Where a robot arm's link turns through 90°, its outer corner is cut away to reach the leads, and this part closes the gap. The link's two round legs are 110 mm across. The cut is a flat face at 45° to both, 4 mm outside the point where their axes meet; take that face as z = 0 and the point above the bend's centre as origin. It has four M3 threads, right through 5.5 mm of metal, at x = ±38 mm across the bend and y = ±35 mm along it. A rubber plug at the origin, 56 mm across, stands 1.5 mm proud and does the sealing.

The outside should carry on the line of the legs, with no edge or screw head standing out. Expect coolant mist and knocks from hands and workpieces, but no working load. The yearly need is 300, so tooling must stay simple.

With sealing done by the plug beneath, this is a skin that must look continuous and survive knocks. I mould it in PP, which stands coolant, with a 2.4 mm wall.

The outside is a quarter ball of 55 mm radius between two half-round legs. Because the seam lies 4 mm outside the bend's centre, every side already leans inward from it: asin(4 / 55) gives at least 4° of draft. The whole cover therefore leaves a plain two-part tool along one line, with no slides, which suits 300 a year.

Four bosses, 9.6 mm across at the seam, carry the screws. The heads sit in recesses 6 mm wide on 4 mm of plastic, well below the surface, so an M3 × 10 screw passes right through the 5.5 mm of metal beneath, and thread locker seals its thread. Bosses and recesses have 1° of draft, each widening the way its half of the tool needs. The bosses stand outside the rubber plug.

The model, in build123d:

```python
"""Elbow cover."""

import math
from functools import cache
from build123d import *

CLEAR = {2: 2.4, 2.5: 2.9, 3: 3.4, 4: 4.5, 5: 5.5, 6: 6.6}
SINK = {2.5: 5, 3: 6, 4: 8, 5: 9.5}
ELBOW_D = 110
COVER_OFF, COVER_WALL = 4, 2.4  # the cover's seam lies this far outside the bend's centre
COVER_SCREWS, COVER_SEAT, COVER_BOSS = (76, 70), 4, 9.6  # pitch across and along the seam; height under the heads; their bosses
CAP_DRAFT = 1
STACK_SCREW = 3


def chamfered(outline):
    """Corners (r, z); a third number breaks that corner by so much."""
    points = []
    for k, (r, z, *size) in enumerate(outline):
        for r1, z1, *_ in (outline[k - 1], outline[(k + 1) % len(outline)]) if size else ():
            share = size[0] / math.hypot(r1 - r, z1 - z)
            points.append((r + (r1 - r) * share, z + (z1 - z) * share))
        if not size:
            points.append((r, z))
    return points


def section(outline, plane=Plane.XY):
    """The half section of a piece that is round about the plane's z."""
    with BuildSketch(Plane(plane.origin, plane.x_dir, -plane.y_dir)) as sketch:
        with BuildLine():
            Polyline(*chamfered(outline), close=True)
        make_face()
    return sketch.sketch


def drafted(d, z0, z1):
    """Outline of a moulded boss or hole that is d across at z0 and widens toward z1."""
    return [(0, z0), (d / 2, z0), (d / 2 + abs(z1 - z0) * math.tan(math.radians(CAP_DRAFT)), z1), (0, z1)]


SEAM = Plane((0, 0, 0), (1, 0, 0), (0, 1, -1)).offset(COVER_OFF)


def cover_screws(z=0):
    return [Pos(x * COVER_SCREWS[0] / 2, y * COVER_SCREWS[1] / 2, z) for x in (-1, 1) for y in (-1, 1)]


def bend(r):
    """The outside of the bend beyond the seam: a quarter ball between two round legs, standing on the seam."""
    with BuildPart() as body:
        with BuildSketch() as half:
            Circle(r)
            split(bisect_by=Plane.XZ, keep=Keep.BOTTOM)
        extrude(amount=ELBOW_D)
        revolve(half.sketch, Axis((0, 0, 0), (-1, 0, 0)), 90)
        extrude(half.sketch.rotate(Axis.X, -90), amount=ELBOW_D, dir=(0, -1, 0))
        split(bisect_by=SEAM, keep=Keep.TOP)
    return SEAM.to_local_coords(body.part)


@cache
def cover_body():
    with BuildPart() as body:
        add(bend(ELBOW_D / 2))
        for place in cover_screws():
            revolve(section(drafted(SINK[STACK_SCREW], COVER_SEAT, ELBOW_D / 2), Plane(place)), Axis(place), mode=Mode.SUBTRACT)
            revolve(section(drafted(CLEAR[STACK_SCREW], 0, COVER_SEAT), Plane(place)), Axis(place), mode=Mode.SUBTRACT)
    return body.part


@cache
def cover_room():
    with BuildPart() as room:
        add(bend(ELBOW_D / 2 - COVER_WALL))
        for place in cover_screws():
            revolve(section(drafted(COVER_BOSS, 0, ELBOW_D / 2), Plane(place)), Axis(place), mode=Mode.SUBTRACT)
    return room.part


@cache
def make_elbow_cover():
    with BuildPart() as cover:
        add(cover_body())
        add(cover_room(), mode=Mode.SUBTRACT)
    return cover.part


result = make_elbow_cover()
```
